Behind the mower's hood, two electric drive motors lie across the body. They need a cover that keeps hands and branches out and lets warm air escape.

The side walls are 562 mm apart, and their edges follow a 108 mm radius; its axis, running across the machine, is your datum. The cover should follow that curve from the top down to 85° forward. At the top, level with it, the rear box's roof begins 12.5 mm behind the axis. Two 22 mm rails, centred 270 mm each side of the middle, pass through the curve, and their undersides cross it 46° forward of the top. Lugs and fingers for fastening will be welded to the inside.

Give me at least 100 cm² of openings. The rails are welded in first, so it must slide into place along them from the front, at 9° to the horizontal. Rain and grass dust; 500 a year.

A quarter-round in one sheet follows the walls without joints. DC01 at 2 mm rolls easily, and the slots are laser cut while the blank is flat.

The outside radius is 108 mm over 85°, and a flat land of 12 mm runs back to the box roof with a 0.5 mm gap. At 561 mm wide it has 0.5 mm each side, enough to slide in between the walls.

Six staggered rows of eight slots, 37 × 7 mm, let the air out. Some of the end slots run into the rail notches; what remains is still about 114 cm².

Each upper corner is notched from 257 mm outward, 2 mm clear of the rail's side, and down to 54°, 8° past its underside. The guard can then slide in along the welded rails. Edges are broken 0.3 mm and the piece is powder coated.

CAD program (CadQuery, mm):

```python
"""Guard."""

import math
import cadquery as cq

SIDES = (1, -1)
SKIN = 2
EDGE_BREAK = 0.3  # on the cut edges of the panels that a hand meets
INNER = 281
GUARD_R = 108
GUARD_ARC = 85
GUARD_LAND = 12
GUARD_HALF = INNER - 0.5
GUARD_ROWS, GUARD_FIRST, GUARD_STEP, GUARD_SLOTS, GUARD_PITCH, GUARD_SLOT = 6, 3.5, 14.7, 8, 69, (37, 7)  # rows in degrees from the top
GUARD_NOTCH_X, GUARD_NOTCH_ARC = 257, 54


def sin(degrees):
    return math.sin(math.radians(degrees))


def cos(degrees):
    return math.cos(math.radians(degrees))


def polar(radius, degrees, centre=(0, 0)):
    return (centre[0] + radius * cos(degrees), centre[1] + radius * sin(degrees))


def guard_blank():
    """About the axis of its curve."""
    foot = 90 + GUARD_ARC
    middle = 90 + GUARD_ARC / 2
    inside = GUARD_R - SKIN
    guard = (
        cq.Workplane("YZ", origin=(-GUARD_HALF, 0, 0))
        .moveTo(GUARD_LAND, GUARD_R)
        .lineTo(0, GUARD_R)
        .threePointArc(polar(GUARD_R, middle), polar(GUARD_R, foot))
        .lineTo(*polar(inside, foot))
        .threePointArc(polar(inside, middle), (0, inside))
        .lineTo(GUARD_LAND, inside)
        .close()
        .extrude(2 * GUARD_HALF)
    )
    for row in range(GUARD_ROWS):
        slots = (
            cq.Workplane("XY", origin=(0, 0, GUARD_R))
            .center((-1) ** row * GUARD_PITCH / 4, 0)
            .rarray(GUARD_PITCH, 1, GUARD_SLOTS, 1)
            .slot2D(*GUARD_SLOT)
            .extrude(-2 * SKIN)
            .rotate((0, 0, 0), (1, 0, 0), GUARD_FIRST + row * GUARD_STEP)
        )
        guard = guard.cut(slots)
    for side in SIDES:  # notches for the rails
        notch = (
            cq.Workplane("YZ", origin=(side * GUARD_NOTCH_X, 0, 0))
            .polyline([(0, 0), (GUARD_R, 0), (GUARD_R, 2 * GUARD_R), polar(3 * GUARD_R, 90 + GUARD_NOTCH_ARC)])
            .close()
            .extrude(side * INNER)
        )
        guard = guard.cut(notch)
    return guard


blank = guard_blank()

# the rims of both skins: not the short edges through the sheet, nor the lines at y = 0 where the land meets the curve
result = (
    blank.edges()
    .filter(lambda edge: edge.Length() > 1.25 * SKIN and abs(edge.Center().y) > 0.01)
    .chamfer(EDGE_BREAK)
)
```
